- Ties two legs of a robot's table together near the floor, at the front and again at the back.
- The legs are 76 mm square slotted profile, with facing sides 1,628 mm apart. Each side has two slots, 38 apart, 8 wide at the mouth behind a 4.5 mm lip, and 20 wide inside.
- M8 button heads can slide along these slots. A key reaches them through 7 mm holes in the leg, in two rows 19 above and below the member's centreline, which is 58 above the floor.
- Corner brackets with M8 screws also join it to the legs, and need slots to hold on to.
- The table stands on these members, as the legs end 20 mm above the floor. Each has two rubber feet below, 50 across, whose M8 studs screw into nuts in its underside slot nearer the table's middle, 29 mm from the legs. The robot, its table and a 5 kg tool weigh 312 kg, so a foot carries about 0.77 kN on average.
- Load: the moving head pushes the table sideways with up to 551 N. Shared over eight such joints, that is about 65 N m at each end.
- 200 a year.

At 200 a year a stock framing profile beats a welded or specially extruded bar, and its slots take the corner brackets without any drilling. I use the same 76 mm square section as the legs, in 6063-T6, sawn to 1,628 mm.

The profile has four round ports on a 38 mm square, which match the pitch of the legs' slots. Each is tapped M8, 20 deep, at both ends. An M8 x 20 screw passes the 4.5 mm lip and holds in 15.5 mm of thread.

The side push gives each joint 65 N m. The robot stands towards one side of the table and the floor may be uneven, so I count twice the average load on a foot. That adds up to 1.54 kN x 0.067 m = 103 N m, with the foot's whole distance from the leg's centreline as the lever. The joint's moment is carried between the two rows of screws: 168 N m / 0.038 m = 4.4 kN, or about 2.2 kN for each M8 screw.

The same 1.54 kN tries to slide the leg down past the member, and friction must hold the screw heads in their slots. Tightened to 10 N m, each screw clamps with about 6 kN, so the four hold 4 x 6 kN x 0.15 = 3.6 kN.

The cuts must be square, since the end faces set the angle of the legs. No other machining is needed.

CAD program (FreeCAD, mm):

```python
"""Cross member, drawn standing on one end: z runs along its length, and y points up once it lies in the table."""

import FreeCAD as App
import Part
from FreeCAD import Vector


def pair(half, middle=0):
    return [middle - half, middle + half]


PZ = Vector(0, 0, 1)
NZ = Vector(0, 0, -1)
CORE = {3: 2.5, 4: 3.3, 5: 4.2, 6: 5, 8: 6.8}
TABLE_WIDTH = 1780

# slot 8 framing profile, sold in stock lengths
PROFILE_SIDE = 76
PROFILE_PITCH = 38
PROFILE_SLOT = 8
PROFILE_LIP = 4.5
PROFILE_CHAMBER = 20
PROFILE_DEEP = 12.5
PROFILE_TAPPED = 20

SLOTS = pair(PROFILE_PITCH / 2)
CROSS_LENGTH = TABLE_WIDTH - 2 * PROFILE_SIDE


def flipped(corners):
    return [(-x, y) for x, y in reversed(corners)]


def symmetric(half, length):
    """A prism along z whose outline runs through the corners (x, y) and their mirror images in the y axis."""
    points = [Vector(x, y, 0) for x, y in half + flipped(half)]
    return Part.Face(Part.makePolygon(points + points[:1])).extrude(Vector(0, 0, length))


def profile_bar(length):
    half = PROFILE_SIDE / 2
    slot = symmetric([(PROFILE_SLOT / 2, half + 1), (PROFILE_SLOT / 2, half - PROFILE_LIP),
                      (PROFILE_CHAMBER / 2, half - PROFILE_LIP), (PROFILE_CHAMBER / 2, half - 7),
                      (4.5, half - PROFILE_DEEP)], length)
    hollow = symmetric([(12.5, 0), (12.5, 23.5), (6, 30), (6, half - PROFILE_LIP)], length)

    bar = Part.makeBox(PROFILE_SIDE, PROFILE_SIDE, length, Vector(-half, -half, 0))
    bar = bar.makeFillet(3, [e for e in bar.Edges if abs(e.CenterOfMass.z - length / 2) < 1e-3])

    cuts = []
    for angle in (0, 90, 180, 270):
        for shape in [slot.translated(Vector(x, 0, 0)) for x in SLOTS] + [hollow]:
            cuts.append(shape.rotated(Vector(0, 0, 0), PZ, angle))
    for x in SLOTS:
        for y in SLOTS:
            cuts.append(Part.makeCylinder(CORE[8] / 2, length, Vector(x, y, 0)))
    for shape in cuts:
        bar = bar.cut(shape)
    return bar.removeSplitter()


length = CROSS_LENGTH

profile = profile_bar(length)
for x in SLOTS:
    for y in SLOTS:
        profile = profile.cut(Part.makeCylinder(8 / 2, PROFILE_TAPPED, Vector(x, y, 0), PZ))
        profile = profile.cut(Part.makeCylinder(8 / 2, PROFILE_TAPPED, Vector(x, y, length), NZ))

result = profile
Part.show(result)
```
